- Carries the plugs, lamp and button on top of a robot arm, under a window in its cover.
- Datum: elbow axis on the panel's top face; x forward.
- The face is level to x 88, then falls 18.5°, as the cover does.
- Fittings on the level part: conduit M32 at x 0, lamp M16 at 36, button M12 at 62, air M12 at (76, ±12). On the slope, 31 below the bend: a 15-pole D-sub, cut-out 11.5 × 28, screws 33.3 apart.
- Bracket below: M4 at (−33, ±13), (27, ±18.5); M3 at (−22, ±26.5).
- Cover: window from x −40 to 146, 46 wide, sealed by foam on this part. It also pulls on two M3 threads on the slope, 71 below the bend, ±26.5.
- The cover leaves 48 behind the axis, 34 each side.
- It must be earthed through its screws.
- 1,000 a year.

Plugs get pushed and pulled by hand, and the panel must carry earth, so it is steel: DC01, 2 mm, laser cut and bent once by 18.5°. It is powder coated, with the screw seats masked, so the toothed washers under the M4 screws bite bare metal and earth it.

The width is 65 mm. Against a 46 mm window that leaves a band of 9.5 mm on each side for the foam. The rear end is rounded to 46.5 mm radius to follow the cover. The slope is 80 mm long, which puts the two front screws beyond the window's end.

At 2 mm the sheet is too thin for a good M3 thread, so those two points are Ø4.2 holes for clinch nuts, drilled because clinching needs a closer size than the laser gives. The round holes have 0.3 mm of play on the fittings' threads. The D-sub's cut-out is square to the slope, so its plug goes in straight.

CAD program (build123d, mm):

```python
"""User panel. The elbow axis is x = y = 0, as in the brief, but z = 0 is the arm's underside: the level top face lies at z = 201."""

import math
from collections import namedtuple
from build123d import *

def both_sides(*points):
    return [(x, side * y) for x, y in points for side in (1, -1)]


Holes = namedtuple("Holes", "kind size at z depth way", defaults=[-1])
PITCH = {3: 0.5, 4: 0.7, 5: 0.8, 6: 1, 8: 1.25}
CLEAR = {3: 3.4, 4: 4.5, 5: 5.5, 6: 6.6, 8: 9}
RUN_OUT = 2.5  # pitches of core hole under a blind thread
CONDUIT_THREAD = 32
COVER_TOP = 206
COVER_WALL = 3
COVER_KNEE = 88
COVER_SLOPE = 18.5
WINDOW_GAP = 2
PANEL_T, PANEL_REAR_R, PANEL_RUN, PANEL_WIDTH = 2, 46.5, 80, 65
PANEL_Z, WINDOW_SCREW_Y = COVER_TOP - COVER_WALL - WINDOW_GAP, 26.5
PANEL_SCREWS, SLOPE_SCREWS = both_sides((-33, 13), (27, 18.5)), both_sides((71, WINDOW_SCREW_Y))
WINDOW_SCREWS = both_sides((-22, WINDOW_SCREW_Y))  # at the window's rear, through the panel into the bracket
LAMP_X, BUTTON_X, AIR_PORTS, SOCKET_RUN = 36, 62, both_sides((76, 12)), 31
LAMP_THREAD = 16
BUTTON_THREAD = 12
AIR_THREAD = 12
D_SUB_CUT = (11.5, 28)
D_SUB_PITCH = 33.3
CLINCH_NUT = (3, 4.2, 0.9, 6.3, 1.5)  # thread; shank and its length; body and its height
BRACKET_TOP = PANEL_Z - PANEL_T
BOTTOM = (Align.CENTER, Align.CENTER, Align.MIN)
CUT = Mode.SUBTRACT


def section(*points):
    """Half section through the z axis, from (radius, z) points."""
    return Face(Wire.make_polygon([(r, 0, z) for r, z in points]))


def post(d, z0, z1, at=((0, 0),), mode=Mode.ADD):
    with Locations(*[(x, y, min(z0, z1)) for x, y in at]):
        Cylinder(d / 2, abs(z1 - z0), align=BOTTOM, mode=mode)


def turn(*points, at=((0, 0),), mode=Mode.ADD):
    """A revolved feature about z, at each of the places."""
    with Locations(*at):
        add(Solid.revolve(section(*points), 360, Axis.Z), mode=mode)


def drill(*groups, plane=Plane.XY):
    for h in groups:
        steps = [(0, 0), (h.size / 2, 0), (h.size / 2, h.depth)]
        if h.kind == "blind":
            core, end = (h.size - PITCH[h.size]) / 2, h.depth + RUN_OUT * PITCH[h.size]
            steps += [(core, h.depth), (core, end), (0, end + core * math.tan(math.radians(20)))]
        else:
            steps += [(0, h.depth)]
        turn(*[(r, h.z + h.way * d) for r, d in steps], at=[plane.location * Pos(x, y) for x, y in h.at], mode=CUT)


def rounded(x0, x1, width, corner, plane=Plane.XY, y=0):
    with BuildSketch(plane) as plan:
        with Locations(((x0 + x1) / 2, y)):
            RectangleRounded(x1 - x0, width, corner)
    return plan.sketch.face()


def level(z):
    return Plane.XY.offset(z)


DOWN = (0, 0, -1)


def slope_frame(run=0, lift=0):
    """On the panel's slope, so far down from its knee: x runs downhill."""
    return Pos(COVER_KNEE, 0, PANEL_Z) * Rot(0, COVER_SLOPE, 0) * Pos(run, 0, lift)


PANEL_PLAY = 0.3  # round the barrel of a panel fitting


def round_end(width, z=0):
    """The rear end of the panel and of the bracket, which follows the cover's wall."""
    with BuildSketch(level(z)) as plan:
        Circle(PANEL_REAR_R)
        Rectangle(PANEL_REAR_R + 1, width, align=(Align.MAX, Align.CENTER), mode=Mode.INTERSECT)
    return plan.sketch.face()


JACK_HOLES = Holes("plain", 3.2, both_sides((SOCKET_RUN, D_SUB_PITCH / 2)), 0, PANEL_T)
CLINCH_HOLES = Holes("plain", CLINCH_NUT[1], SLOPE_SCREWS, 0, PANEL_T)
PANEL_HOLES = [(CONDUIT_THREAD + PANEL_PLAY, [(0, 0)]), (LAMP_THREAD + PANEL_PLAY, [(LAMP_X, 0)]), (BUTTON_THREAD + PANEL_PLAY, [(BUTTON_X, 0)]), (AIR_THREAD + PANEL_PLAY, AIR_PORTS), (CLEAR[4], PANEL_SCREWS), (CLEAR[3], WINDOW_SCREWS)]

slope = Plane(slope_frame())
under, over = ((slope_frame(PANEL_RUN, lift).position.X, slope_frame(PANEL_RUN, lift).position.Z) for lift in (-PANEL_T, 0))
with BuildPart() as panel:
    with BuildSketch(Plane.XZ) as side:
        Polygon((0, BRACKET_TOP), (COVER_KNEE - PANEL_T * math.tan(math.radians(COVER_SLOPE / 2)), BRACKET_TOP), under, over, (COVER_KNEE, PANEL_Z), (0, PANEL_Z), align=None)
        knee = side.vertices().filter_by(lambda v: abs(v.X - COVER_KNEE) < 1).sort_by(Axis.Y)
        fillet(knee[0], PANEL_T)
        fillet(side.vertices().sort_by_distance(knee[1])[0], 2 * PANEL_T)
    extrude(amount=PANEL_WIDTH / 2, both=True)
    fillet(panel.edges().filter_by(lambda e: abs(e.length - PANEL_T) < 0.01 and e.center().X > COVER_KNEE + 10), 6)
    extrude(round_end(PANEL_WIDTH, PANEL_Z), PANEL_T, DOWN)
    for d, at in PANEL_HOLES:
        post(d, BRACKET_TOP, PANEL_Z, at, CUT)
    extrude(rounded(SOCKET_RUN - D_SUB_CUT[0] / 2, SOCKET_RUN + D_SUB_CUT[0] / 2, D_SUB_CUT[1], 2, slope), -PANEL_T, mode=CUT)
    drill(CLINCH_HOLES, JACK_HOLES, plane=slope)

result = panel.part
```
